Design the arm that carries one motor of a quadcopter. One shape should serve all four corners.

Positions are from the craft's centre, x aft and y outward, for the rear right corner. The motor's axis is at (98.5, 121). Its foot has four M3 threads on a 19 mm circle and can be turned to suit the arm. A screw head 5.7 mm across turns with the shaft and hangs 1 mm below the foot. The motor's bell is 33.3 mm across.

The root is clamped between two plates that reach y = 19.4 at most. M3 screws pass at (22.4, 14.5) and (34.3, 11.4), and one at (30, 0) is shared with the arm on the other side of y = 0. A side brace bolts on at (32.5, 31). Board screws occupy the space up to x = 18.1.

Three leads, each 2.2 mm thick, run along the top. Thrust is 25 N upward. Crashes on gravel are normal, and price matters more than stiffness. 8,000 a year.

A flat arm with plain through holes can be turned over, so one routed shape fits every corner. Price points to phenolic laminate; carbon would be stiffer but costs several times as much.

The arm is 6 mm thick and 9 mm wide, enough for three leads side by side. About 100 mm from the motor it starts to widen, and there the stress is 25 x 100 / (9 x 6² / 6) = 46 MPa, against roughly 100 MPa for the sheet. With a modulus of about 7 GPa, those 100 mm bend by 25 x 100³ / (3 x 7000 x 162) = 7.3 mm, and the last 22 mm up to the plates, about 12 mm wide, add 4.5 mm. The motor so rises about 12 mm at full thrust, which I accept for the price.

The motor pad is 20.8 mm wide, leaving 2.1 mm outside the screw holes. An 8 mm window clears the turning screw head and lets a key reach it. The rounded point runs 22 mm past the axis, 5 mm beyond the bell, so the arm meets an obstacle in line with it before the bell does. Straight ahead it doesn't: there the bell stands about 2 mm further out than the arm and strikes first.

The root stops 0.15 mm short of the centre line, so the shared screw passes half through each arm.

The model, in FreeCAD:

```python
"""Arm."""

import math

import FreeCAD as App
import Part
from FreeCAD import Vector

MOTOR_X, MOTOR_Y = 98.5, 121
ARM_HEADING = 56.5
ARM_T = 6
M3_HOLE = 3.2
ARM_POST = (34.3, 11.4)
ROOT_SCREW, KEY_SCREW_X, BRACE_SCREW = (22.4, 14.5), 30, (32.5, 31)
ARM_W, ARM_SPLIT, ARM_TIP = 9, 0.15, 23.5
SHAFT_WINDOW = 8
ROOT_HALF_W = 19.4
MOTOR_PCD, MOTOR_SCREWS = 19, 4  # standard motor foot, 4 x M3 on a 19 mm circle


def outline(corners):
    """A face from corners (x, y, radius)."""
    points = [Vector(x, y, 0) for x, y, r in corners]
    arcs = []
    for i, (x, y, r) in enumerate(corners):
        p = points[i]
        u = (points[i - 1] - p).normalize()
        v = (points[(i + 1) % len(points)] - p).normalize()
        half = u.getAngle(v) / 2
        setback = r / math.tan(half)
        middle = p + (u + v).normalize() * (r / math.sin(half) - r)
        arcs.append(Part.Arc(p + u * setback, middle, p + v * setback).toShape())
    edges = []
    for i, arc in enumerate(arcs):
        following = arcs[(i + 1) % len(arcs)]
        start = arc.valueAt(arc.LastParameter)
        end = following.valueAt(following.FirstParameter)
        edges += [arc, Part.LineSegment(start, end).toShape()]
    return Part.Face(Part.Wire(edges))


def on_arm(x, y):
    """A place of the rear right quarter, measured from the motor along and across its arm."""
    turn = App.Rotation(Vector(0, 0, 1), -ARM_HEADING)
    place = turn.multVec(Vector(x - MOTOR_X, y - MOTOR_Y, 0))
    return place.x, place.y


def hole(x, y, diameter):
    return Part.makeCylinder(diameter / 2, ARM_T + 2, Vector(x, y, -1))


pad = [(-13, ARM_W / 2, 4), (-9.5, 10.4, 3), (-3.5, 10.4, 2.5), (0, 8, 1.5), (3.5, 10.4, 2.5), (10.5, 10.4, 8), (16, 6.5, 10)]
front = [(18.4, ARM_SPLIT, 1), (18.4, ROOT_HALF_W, 3.5), (25.3, ROOT_HALF_W, 3), (28.4, 25, 3), (28.4, 35, 3.5), (36.3, 35.2, 4)]
back = [(47.5, 35.6, 30), (39.5, 20, 20), (39.5, ARM_SPLIT, 2)]  # the root between the plates
arm = outline([(*on_arm(x, y), r) for x, y, r in front] + pad + [(ARM_TIP, 0, 3)]
              + [(x, -y, r) for x, y, r in reversed(pad)]
              + [(*on_arm(x, y), r) for x, y, r in back]).extrude(Vector(0, 0, ARM_T))

holes = [hole(*on_arm(*p), M3_HOLE) for p in (ROOT_SCREW, ARM_POST, BRACE_SCREW, (KEY_SCREW_X, 0))]
for i in range(MOTOR_SCREWS):
    angle = math.radians(45 + i * 360 / MOTOR_SCREWS)
    holes.append(hole(MOTOR_PCD / 2 * math.cos(angle), MOTOR_PCD / 2 * math.sin(angle), M3_HOLE))
holes.append(hole(0, 0, SHAFT_WINDOW))

result = arm.cut(holes)
Part.show(result)
```
